Site power reaches our robot track in M32 conduit, which needs a small shelf on the track's side to end at. Measure out from the side cover's face, along from the bed's end, and up from the floor, in mm.

The beam behind the cover has two M8 threads, 30 and 98 along, 178 up. The conduit comes up 58 out and 32 along. That is plumb over a floor anchor, so the fitter's 28 mm drill and the M24 rod must get through the shelf before the conduit does. The conduit's clamp takes an M8 screw 95 out, also 32 along.

A gusset stands at 77 to 93 along, up to 114 high. The shelf may reach 130 out. Somebody will lean on its edge: allow 300 N. Numbers are small, 60 a year.

An angle folded from one sheet is enough: a 120 x 120 mm shelf with a 45 mm leg against the cover. The leg turns up, because a leg turned down from this height would run into the gusset.

The edge load decides the material. At the fold, 300 N × 118 mm is 35 N m, and a section 120 mm wide and 3 mm thick has 180 mm³, so the stress is about 197 MPa. In S235 that is 84% of yield. In S355 it is 56%, at the same thickness. I choose S355, with a 6 mm inside bend radius.

The conduit hole is 32.5 mm, which also passes the 28 mm drill and the rod. The clamp's hole is 9 mm. Two more 9 mm holes in the leg take the M8 screws, 30 mm above the shelf. The outer corners are rounded to 2 mm, since people brush past them.

The part in CadQuery (millimetres):

```python
"""Conduit shelf. The origin is on the cover's face, 4 along from the bed's end and 148 up from the floor, level with the shelf's top."""

import cadquery as cq

CLEAR = {4: 4.5, 5: 5.5, 6: 6.6, 8: 9.0, 10: 11.0, 12: 13.5, 16: 17.5}  # ISO 273, medium
FOOT_INSET = 150
JACK_X = 366
ANCHOR_SPAN = 236
CHANNEL = 290
BEAM = 160
BED_W = CHANNEL + 2 * BEAM
COVER_T = 3
SHELF_T, SHELF_BEND, SHELF_L, SHELF_OUT, SHELF_LEG, SHELF_Y, SHELF_Z = 3, 6, 120, 120, 45, 4, 148
SHELF_X, SHELF_HOLE_Y = BED_W / 2 + COVER_T, FOOT_INSET - ANCHOR_SPAN / 2
SHELF_HOLES = [(JACK_X - SHELF_X, 32.5), (95, 9)]  # from the cover, across
SHELF_SCREW_Z = SHELF_Z + 30
SHELF_SCREW_YS = [SHELF_Y + SHELF_L / 2 + s * 34 for s in (-1, 1)]


t = SHELF_T
shelf = (
    cq.Workplane("XZ")
    .moveTo(0, SHELF_LEG)
    .lineTo(0, SHELF_BEND)
    .tangentArcPoint((t + SHELF_BEND, -t), relative=False)
    .lineTo(SHELF_OUT, -t)
    .lineTo(SHELF_OUT, 0)
    .lineTo(t + SHELF_BEND, 0)
    .tangentArcPoint((t, SHELF_BEND), relative=False)
    .lineTo(t, SHELF_LEG)
    .close()
    .extrude(-SHELF_L)
    .faces(">X")
    .edges("|Z")
    .fillet(2)
)
for x, d in SHELF_HOLES:
    shelf = (
        shelf.copyWorkplane(cq.Workplane("XY"))
        .pushPoints([(x, SHELF_HOLE_Y - SHELF_Y)])
        .hole(d)
    )
shelf = (
    shelf.copyWorkplane(cq.Workplane("YZ", origin=(t, 0, 0)))
    .pushPoints([(y - SHELF_Y, SHELF_SCREW_Z - SHELF_Z) for y in SHELF_SCREW_YS])
    .hole(CLEAR[8])
)

result = shelf
```
